A service robot carries two lead batteries, 12.4 kg together, on its steel deck. They stand side by side on a footprint of 181 x 154 mm and must not shift, even in a van. Design the piece that locates them. Datum: the middle of the footprint, on the deck.

- Deck: four M4 threads at x = ±70, y = ±55 mm.
- A 3 mm rubber mat lies under the batteries, with 10 mm holes over those threads.
- Battery cases vary a little. Foam strips, 130 x 20 x 3 mm, fill the gap at each side and should end up about 2 mm thick.
- Hold-down rods stand at x = ±106 mm, with M6 nuts on the deck.
- Sideways knock: 1 g, so 122 N.
- Leaking acid and damp are possible.
- One for each robot, 100 a year.

The batteries need a low fence on four sides, and at 100 a year a folded blank gives that without a tool. It is 2 mm S235, laser-cut, folded and powder-coated against damp and acid.

The flat floor matches the footprint, 181 x 154 mm. Each bend has an inner radius of 2 mm, which sets the lip's inner face 2 mm outside the battery: just the room for the squeezed foam. The lips are 30 mm high, enough to back the 20 mm strips. If the knock lands on a 142 mm lip, 122 N x 19 mm over a modulus of 95 mm³ gives 24 MPa at the floor.

The lips stop 6 mm short of each floor corner, so the bends don't meet and nothing needs welding. Over the lips the pan measures 189 mm, which leaves over 5 mm to the rods' nuts. Four 4.5 mm holes take low-headed screws that disappear in the mat's holes.

The part in FreeCAD (millimetres):

```python
"""Battery pan."""

import math

import FreeCAD as App
import Part
from FreeCAD import Vector

SIDES = (1, -1)  # the two ways along x or y
CLEAR = {3: 3.4, 4: 4.5, 5: 5.5, 6: 6.6, 8: 9}
SHEET = 2
UP = Vector(0, 0, 1)


def corners(x, y):
    return [(sx * x, sy * y) for sx in SIDES for sy in SIDES]


BATTERY = (181, 77, 167)
PAN_W, PAN_L, PAN_LIP, PAN_HOLES = BATTERY[0], 2 * BATTERY[1], 30, corners(70, 55)


def lip(at, way, height, t=SHEET):
    """The section of a flange that rises from a sheet's edge at this point, bent at a radius of one thickness."""

    def point(out, up):
        return at + way * out + UP * up

    def bend(r):
        d = r * math.sqrt(0.5)
        return Part.Arc(point(0, 2 * t - r), point(d, 2 * t - d), point(r, 2 * t)).toShape()

    return Part.Face(Part.Wire([
        bend(2 * t),
        Part.LineSegment(point(2 * t, 2 * t), point(2 * t, height)).toShape(),
        Part.LineSegment(point(2 * t, height), point(t, height)).toShape(),
        Part.LineSegment(point(t, height), point(t, 2 * t)).toShape(),
        bend(t),
        Part.LineSegment(point(0, t), point(0, 0)).toShape(),
    ]))


def flange(at, way, half):
    """A lip that runs this far each way along the sheet's edge."""
    along = way.cross(UP)
    return lip(at - along * half, way, PAN_LIP).extrude(along * (2 * half))


pan = Part.makeBox(PAN_W, PAN_L, SHEET, Vector(-PAN_W / 2, -PAN_L / 2, 0))
for x, y in PAN_HOLES:
    pan = pan.cut(Part.makeCylinder(CLEAR[4] / 2, SHEET + 2, Vector(x, y, -1)))

flanges = []
for s in SIDES:
    flanges.append(flange(Vector(s * PAN_W / 2, 0, 0), Vector(s, 0, 0), PAN_L / 2 - 6))
    flanges.append(flange(Vector(0, s * PAN_L / 2, 0), Vector(0, s, 0), PAN_W / 2 - 6))

result = pan.multiFuse(flanges).removeSplitter()
Part.show(result)
```
